The round opening under a robot's base is shut by a flat aluminium plate, 212 mm across and only 3 mm thick. It needs a seal against dust, splashed water and oil, at 1,500 a year. The seat is a flat ring in the casting, from 186 to 214 mm in diameter and concentric with the plate. Eight M4 screws, evenly spaced on a 200 mm circle, pull the plate to 0.8 mm from the seat. The plate must press the seal along the whole joint, including midway between two screws.

The difficulty is the thin plate. The screws stand 200 × π / 8 = 79 mm apart, and between them only the plate's own stiffness presses on the rubber. So the seal should ask for little force there.

I make it a ring just 4 mm wide, from 196 to 204 mm in diameter, on the line of the screws. It has about a third of the area that a gasket covering the plate's whole edge would have, and needs correspondingly less force. At each screw the ring swells to a 10 mm disc round a 4.5 mm hole, which leaves 2.75 mm of rubber about the screw and stays within both seat and plate.

The material is 1 mm nitrile sheet of 40 Shore A, which resists oil and is squeezed by a fifth in the 0.8 mm gap. The softness matters: the common 70 Shore A sheet would push back about three times as hard and bow the plate more between the screws. A steel-rule die cuts the ring, its discs and its holes in one stroke.

CAD program (build123d, mm):

```python
"""Floor gasket."""

import math
from build123d import *

UP = Vector(0, 0, 1)
GASKET = 1
CLEAR = {3: 3.4, 4: 4.5, 5: 5.5, 6: 6.6, 8: 9, 10: 11}
FLOOR_CIRCLE = 200


def polar(d, n, start=None):
    """A bolt circle; it straddles the axes unless a start angle is given."""
    angles = [math.radians((180 / n if start is None else start) + k * 360 / n) for k in range(n)]
    return [(d / 2 * math.cos(a), d / 2 * math.sin(a)) for a in angles]


def pierced(shape, screws, m, window=None):
    with BuildSketch() as sketch:
        add(shape)
        with Locations(screws):
            Circle(CLEAR[m] / 2, mode=Mode.SUBTRACT)
        if window:
            add(window, mode=Mode.SUBTRACT)
    return sketch.sketch


def gasket(face):
    """Drawn as cut; the cover squeezes it by a fifth"""
    with BuildPart() as sheet:
        extrude(face, GASKET, dir=UP)
    return sheet.part


STRIP = 4  # under a flat plate: narrow, so that the plate squeezes it between the screws too

with BuildSketch() as strip:
    Circle((FLOOR_CIRCLE + STRIP) / 2)
    Circle((FLOOR_CIRCLE - STRIP) / 2, mode=Mode.SUBTRACT)
    with Locations(polar(FLOOR_CIRCLE, 8)):
        Circle(5)

result = gasket(pierced(strip.sketch, polar(FLOOR_CIRCLE, 8), 4))
```
